This case hangs a stepper behind a vertical slide and encloses its belt. Datums are the motor's axis in its working place and its upward-facing flange.

The slide's back is 46 mm in front of the axis. Its M4 screws come through 18 mm either side, at heights 4 and 21, and its top is at 27. A flat lid closes the case there, with M3 screws at x ±27, 42 mm in front and 34.5 mm behind.

The motor is NEMA 23: 38.1 mm pilot, M4-tapped flange holes on a 47.14 mm square, 9 mm washers. It weighs 0.95 kg and goes in from below with its 26 mm pulley fitted. The belt runs forward, 25 mm across, at heights 13 to 22, with a net pull of 39 N. Fitting the belt takes 5 mm of slack; tensioning takes 2 mm. 600 a year.

The motor has to slide toward the screw for fitting the belt and away from it for tension, so it hangs in slots. They allow 6 mm in and 2 mm back. The 38.5 mm pilot slot guides the motor and lets its pulley pass up through the floor. The motor's flange is tapped, so its screws are tightened from above with the lid off.

I mill the case from 6061 and anodise it. It is 64 wide, 84 deep and 27 high. The 7 mm floor carries the motor and also takes the lower pair of slide screws. The front wall is 8 mm, for the upper pair.

The 3 mm side walls leave 0.9 mm beside the washers, and the room's 4.5 mm corners suit an end mill. A 28 mm gap in the front wall, from height 10 up, passes the belt with about 1.5 mm on each side.

The model, in CadQuery:

```python
"""Belt case. The stepper hangs in slots. Pushed in, it lets the belt pass over the flanges, which takes 5; it is drawn back to tension the belt, and tightened from above."""

import math
import cadquery as cq

PITCH = {3: 0.5, 4: 0.7, 5: 0.8, 6: 1}
CLEARANCE = {3: 3.4, 4: 4.5, 5: 5.5, 6: 6.6}
NEMA_HOLES = 47.14
NEMA_PILOT = 38.1
SLIDE_TOP = 209
SLIDE_BACK = 98
SCREW_X = 17
SCREW_Y = 75
BELT_CENTRES = 69
SLACKEN = 6
TAKE_UP = 2
STEPPER_Y = SCREW_Y + BELT_CENTRES
STEPPER_Z = 182
CASE_W, CASE_BACK, CASE_FLOOR, CASE_WALL, CASE_FRONT, CASE_CORNER = 64, STEPPER_Y + 38, 7, 3, 8, 4.5
CASE_SCREW_X = 18
CASE_SCREW_Z = (186, 203)
BELT_WAY_W = 28
BELT_WAY_Z = 192


def tapped(d, length):
    """A blind tapped hole as a solid, from its mouth at the origin down."""
    r, depth = round(d - PITCH[d], 1) / 2, length + 3 * PITCH[d]
    return (
        cq.Workplane("XZ")
        .polyline([(0, 0), (d / 2, 0), (d / 2, -length), (r, -length), (r, -depth), (0, -depth - r / slope(59))])
        .close()
        .revolve(360, (0, 0), (0, 1))
        .val()
    )


def slope(degrees):
    return math.tan(math.radians(degrees))


def block(xs, ys, zs):
    """A box between two values on each axis."""
    return (
        cq.Workplane("XY")
        .box(xs[1] - xs[0], ys[1] - ys[0], zs[1] - zs[0])
        .translate((sum(xs) / 2, sum(ys) / 2, sum(zs) / 2))
    )


def both(size):
    return -size, size


def square(pitch):
    return [(i * pitch / 2, j * pitch / 2) for i, j in ((-1, -1), (1, -1), (1, 1), (-1, 1))]


CASE_SCREWS = [(SCREW_X + x, z) for z in CASE_SCREW_Z for x in both(CASE_SCREW_X)]
CASE_H, CASE_YS = SLIDE_TOP - STEPPER_Z, (SLIDE_BACK - STEPPER_Y, CASE_BACK - STEPPER_Y)
CASE_BOX = both(CASE_W / 2), CASE_YS, (0, CASE_H)
CASE_ROOM = both(CASE_W / 2 - CASE_WALL), (CASE_YS[0] + CASE_FRONT, CASE_YS[1] - 7), (CASE_FLOOR, CASE_H)
CASE_BELT_WAY = both(BELT_WAY_W / 2), (CASE_YS[0], CASE_YS[0] + CASE_FRONT), (BELT_WAY_Z - STEPPER_Z, CASE_H)
LID_SCREWS = [(x, y) for y in (CASE_YS[0] + 4, CASE_YS[1] - 3.5) for x in both(CASE_W / 2 - 5)]
SLIDE_SCREWS = [(x - SCREW_X, z - STEPPER_Z) for x, z in CASE_SCREWS]
CASE_SLOTS = [(0, 0, NEMA_PILOT + 0.4), *[(x, y, CLEARANCE[4]) for x, y in square(NEMA_HOLES)]]  # x, y, width

case = (
    block(*CASE_BOX)
    .cut(block(*CASE_ROOM).edges("|Z").fillet(CASE_CORNER))
    .cut(block(*CASE_BELT_WAY))
)

for x, y, width in CASE_SLOTS:
    case = case.cut(
        cq.Workplane("XY")
        .center(x, y + (TAKE_UP - SLACKEN) / 2)
        .slot2D(SLACKEN + TAKE_UP + width, width, 90)
        .extrude(CASE_FLOOR)
    )

# lid screws
lid_hole = tapped(3, 7.5)
top = cq.Workplane("XY", origin=(0, 0, CASE_H))
case = case.cut(top.pushPoints(LID_SCREWS).eachpoint(lambda loc: lid_hole.moved(loc), True))

# slide screws: the upper ones go through the front wall, the lower ones end in the floor
slide_hole = tapped(4, 7.5)
front = cq.Workplane("XZ", origin=(0, CASE_YS[0], 0))
case = case.cut(front.pushPoints(SLIDE_SCREWS[2:]).circle(4 / 2).extrude(-CASE_FRONT))
case = case.cut(front.pushPoints(SLIDE_SCREWS[:2]).eachpoint(lambda loc: slide_hole.moved(loc), True))

result = case
```
